Behind the soft plastic bumper of a 14 kg robot we need a stiff member that ties it to the chassis.

Datum: the plane where four rubber mounts bear on your rear face, at the bumper's middle; y across, z up, in mm. The mounts have M4 studs at (±44, 11) and (±44, 41). The bumper's inside narrows toward the front; 3 ahead of the datum it is 393.4 wide and 43.4 high. Its upper wall has slots 21 wide above the mounts and one 15 wide in the middle. It is fixed with 3.5 mm screws from behind, at y = ±148 and ±184, z = ±12.

You also carry a magnet, 10 across and 5 high, axis upright. Its centre is 18 behind the datum, with its top at z = 24.4. The chassis wall is 27.3 behind.

Worst load: 75 N straight back at an outer screw pair. Wet grass. Our press gives 125 t. 50,000 a year.

The load sits far outside the mounts: 75 N at y = 184 bends the beam about the edge of its mount ears, 132 mm away. A plate 42.8 mm high and 3 mm thick has a section modulus of 64 mm³, so the stress is about 154 MPa. That is near where mild sheet yields. The bumper's shell shares the load, but corner hits must be tested.

At this volume a blanked plate in DC01 is the cheap answer. Its edge, holes included, is about 1,160 mm long and needs some 117 t. The stripper's springs add about a tenth, which makes 129 t: too much for the press if the whole edge is cut at once. So the blanking die is ground with a shear of one sheet thickness. That takes about a third off the outline's 101 t, and one stroke then needs some 95 t.

The blank is 392.8 mm long, which drops into the bumper with 0.3 mm at each end. The lower mounts fit within its height. For the upper ones two ears, 16 mm wide, rise through the bumper's slots.

The magnet needs no bracket. A 14 mm tab is bent back from the top edge and holds it underneath, ending 3.8 mm short of the chassis wall. Dip paint covers the cut edges.

The part in OpenSCAD (millimetres):

```openscad
// Bumper beam. Its tab carries the magnet back towards the chassis wall.
//
// Here x runs across, y up and z forward; the mounts bear on the rear face at z = 3, which is the brief's datum.

$fn = 96;
eps = 0.01;

WALL = 3;
CLEAR_3_5 = 4;
CLEAR_4 = 4.5;
BUMPER_Z = 55;
BUMPER_W = 400;
BUMPER_H = 50;
BUMPER_SCREWS = [for (y = [-184, -148, 148, 184], z = [-12, 12]) [y, z]];
MOUNT_Y = 44;
MOUNT_Z = [66, 96];
BEAM_EAR = 16;
BEAM_TAB = [14, 20.5];

BEAM_H = BUMPER_H - 2 * WALL - 1.2;
BEAM_TAB_Y = BEAM_H / 2 + 2 * WALL;  // the tab's upper face
MOUNT_HOLES = [for (z = MOUNT_Z, side = [-1, 1]) [side * MOUNT_Y, z - BUMPER_Z]];

function arc(centre, r, from, to, steps = 24) =
    [for (i = [0:steps]) let (a = from + (to - from) * i / steps) centre + r * [cos(a), sin(a)]];

module rect(length, width, radius) {
    offset(r = radius)
        square([length - 2 * radius, width - 2 * radius], center = true);
}

module beam_outline() {
    top = MOUNT_Z[1] - BUMPER_Z + BEAM_EAR / 2;
    // fillets where the ears meet the plate
    offset(r = -1.5) offset(delta = 1.5) {
        rect(BUMPER_W - 2 * WALL - 1.2, BEAM_H, 10.4);
        for (x = [-MOUNT_Y, MOUNT_Y])
            translate([x, top / 2])
                rect(BEAM_EAR, top, 6);
    }
}

module section() {
    bend = [BEAM_TAB_Y - 2 * WALL, 0];
    polygon(concat(
        [[0, 2 * WALL]],
        arc(bend, 2 * WALL, 90, 0),
        [[BEAM_TAB_Y, -BEAM_TAB[1]], [BEAM_TAB_Y - WALL, -BEAM_TAB[1]]],
        arc(bend, WALL, 0, 90),
        [[0, WALL]]
    ));
}

module holes(places, diameter) {
    for (p = places)
        translate([p[0], p[1], WALL - eps])
            cylinder(d = diameter, h = WALL + 2 * eps);
}

difference() {
    union() {
        translate([0, 0, WALL])
            linear_extrude(height = WALL)
                beam_outline();
        rotate([90, 0, 90])
            linear_extrude(height = BEAM_TAB[0], center = true)
                section();
    }
    holes(BUMPER_SCREWS, CLEAR_3_5);
    holes(MOUNT_HOLES, CLEAR_4);
}
```
